Sand of 0.3 to 0.6 mm is poured into a fuse through a 4.5 mm hole in its 1.5 mm aluminium bottom plate. This piece then closes the hole for good, against sand and hot gas, and is fitted from outside only. Behind the plate lies a 0.8 mm gasket with a concentric 5.4 mm hole, and behind that the sand. A 0.15 mm wire comes out along the hole's edge, held taut from outside during fitting. From then on the piece must grip it against a pull of about 1 N and connect it to the plate. It may stand out at most 2.9 mm beyond the plate. One goes into each of 200,000 fuses a year.

Only one side can be reached, so the plug is a cup that slips in beside the wire, floor first, and is then expanded. It is drawn from 0.3 mm brass C260, soft enough to widen without splitting once annealed, and tinned.

Expanding presses the wall against the 4.5 mm hole and beds the wire between the two, which both grips it and connects it. A bead swells out behind the plate to 5.2 mm across, inside the gasket's 5.4 mm hole, and the rim flares to the same size outside. Bead and rim lock the plug in the 1.5 mm plate, and the bead also kinks the wire, so the grip doesn't rest on friction alone.

The closed floor reaches 3.6 mm in from the plate's outer face, past the gasket and into the sand. The rim stands out by only 0.35 mm.

CAD program (build123d, mm):

```python
"""Fill plug. A drawn cup, put in floor first and expanded: a bead behind the plate and a flared rim lock it."""

from build123d import *

PLATE_T = 1.5
FILL_D = 4.5
PLUG_T, PLUG_H, PLUG_R, PLUG_BEAD = 0.3, 3.6, 0.9, 0.35

with BuildPart() as plug:
    r, bead = FILL_D / 2, PLUG_BEAD
    with BuildSketch(Plane.XZ) as half:
        Polygon((0, -bead), (r + bead, -bead), (r, 0), (r, PLATE_T), (r + bead, PLATE_T + bead),
                (r, PLATE_T + 3 * bead), (r, PLUG_H), (0, PLUG_H), align=None)
        fillet(half.vertices().sort_by_distance((r, PLUG_H))[0], PLUG_R)
    revolve(axis=Axis.Z)
    offset(amount=-PLUG_T, openings=plug.faces().sort_by(Axis.Z)[0], kind=Kind.INTERSECTION)

result = plug.part
```
